- Holds up and locks the door of an outdoor electrical box. The door slides up to shut and drops 20 mm to open.
- Datum: the pivot, a 6 mm shoulder on the right wall's inside, with 2.7 mm between rivet head and wall, 0.7 of it, next to the wall, for a wave washer.
- Door sill, 1.5 mm thick: a slot 4 mm wide, its middle 1.7 mm inward of the wall's inside, runs from 4 to 21 mm forward of the pivot. The sill's rear edge is 1 mm behind the pivot.
- Latched, the sill's underside is 26.5 mm below the pivot. It may be lifted 1.5 mm for release. Dropped, its top is 43.5 mm below.
- A fixed tab on the wall, 8 to 18 mm behind the pivot and 6.5 to 8 mm below it, must stop the latch both ways.
- Load: 150 N down, door and a leaning hand.
- Padlock shackles to 8 mm. Outdoors.
- Yearly need: 10,000.

A flat hook does everything here, so it is one stamping in 2 mm DC01, zinc plated. That leaves 1 mm on each side in the 4 mm slot.

The strip of sill behind the slot rests on a ledge 26.5 mm below the pivot. A lip beyond it stands 1.2 mm high after rounding, so the door must be lifted before the hook can move. Swung 18 degrees forward, the hook lies between 4.8 and 19.8 mm ahead of the pivot, inside the slot, and the door can drop past it. Its point then clears the sill by about 3 mm.

A short nose behind the pivot lands on the wall tab at 18 degrees; the shank meets the same tab when folded in by 70.

The 8.5 mm padlock hole keeps at least 3 mm of metal round it. At the ledge the shank is about 7 mm across; 150 N some 7 mm off its middle bends it to 150 x 7 / 16 mm³, about 65 MPa.

The part in CadQuery (millimetres):

```python
"""Latch."""

import cadquery as cq

DOOR_FOOT = 1
LATCH_AT = (-89, 26)
LATCH_T = 2
DOOR_HANG = 1.5  # the latched door sinks so far behind the barb, and is lifted to free the hook
LEDGE = DOOR_FOOT - DOOR_HANG - LATCH_AT[1]
LATCH_OUTLINE = [(6, 7), (-6, 7), (-13.5, -7), (-13.5, -22.5), (-7.9, -39.8), (0.8, -42.4), (6.4, -35.2), (2.9, -24.3), (1, LEDGE), (-4.8, LEDGE), (-4.8, -8.4), (13.5, -2.4), (13.5, 2)]
LATCH_HOLE, PADLOCK_HOLE, PADLOCK_AT = 6.2, 8.5, (-1.9, -34)  # shackles to 5/16 in

latch = (
    cq.Workplane("XY")
    .polyline(LATCH_OUTLINE)
    .close()
    .extrude(LATCH_T)
    .edges("|Z")
    .fillet(LATCH_T / 2)
    .faces(">Z")
    .workplane(origin=(0, 0, 0))
    .pushPoints([(0, 0)])
    .hole(LATCH_HOLE)
    .pushPoints([PADLOCK_AT])
    .hole(PADLOCK_HOLE)
)

result = latch
```
